Two side plates of a crawler's track stand 40 mm apart, and this part ties them together at many points; each plate is 4 mm thick there and has a countersunk hole for an M3 x 10 screw. The same part also serves as the fixed axle of 20 mm plastic road rollers and as one of two supports, 11 mm apart, for a 21 mm high belt shoe, and the closest pair of all stands 9 mm apart. In the worst case the whole vehicle lands on one roller and loads it with 300 N spread along its length, in sea water with grit; 580 are needed a year.

One part for three jobs means one setup for all 580, so I turn it from aluminium 6061 bar and hard anodise it, which also gives the plastic rollers a hard surface to run on.

The length is the 40 mm gap. At 6 mm diameter, the 300 N landing load bends it with 300 x 40 / 8 = 1,500 N mm, or 71 MPa, well below the alloy's yield of about 275. Two pins 9 mm apart still leave 3 mm between them.

Each end has an M3 thread 7.5 mm deep. The screw reaches 6 mm in, so it clamps the plate before it runs out of thread. The ends are chamfered by 0.3 mm.

The model, in FreeCAD:

```python
"""Track pin. Spacer between the plates, axle of a road roller, or one of the two that carry a shoe."""

import math
import FreeCAD as App
import Part
from FreeCAD import Vector

UP, DOWN = Vector(0, 0, 1), Vector(0, 0, -1)
PITCH = {3: 0.5, 4: 0.7, 5: 0.8, 6: 1, 8: 1.25, 10: 1.5, 11.11: 1.27}  # 11.11 is 7/16-20 UNF
TAP_DRILL = {3: 2.5, 4: 3.3, 5: 4.2, 6: 5, 8: 6.8, 10: 8.5}
TRACK_GAP = 40
PIN_D = 6


def tapped(m, at, along, thread):
    """A hole from the point at; depth is that of its full diameter."""
    d = TAP_DRILL[m]
    depth = thread + 2.5 * PITCH[m]
    point = d / 2 / math.tan(math.radians(59))
    return [
        Part.makeCylinder(m / 2, thread, at, along),
        Part.makeCylinder(d / 2, depth, at, along),
        Part.makeCone(d / 2, 0, point, at + along * depth, along),
    ]


def both_ends(m, length, thread):
    return tapped(m, Vector(0, 0, 0), UP, thread) + tapped(m, Vector(0, 0, length), DOWN, thread)


pin = Part.makeCylinder(PIN_D / 2, TRACK_GAP)
pin = pin.makeChamfer(0.3, [e for e in pin.Edges if isinstance(e.Curve, Part.Circle)])

for bit in both_ends(3, TRACK_GAP, 7.5):
    pin = pin.cut(bit)

result = pin.removeSplitter()
Part.show(result)
```
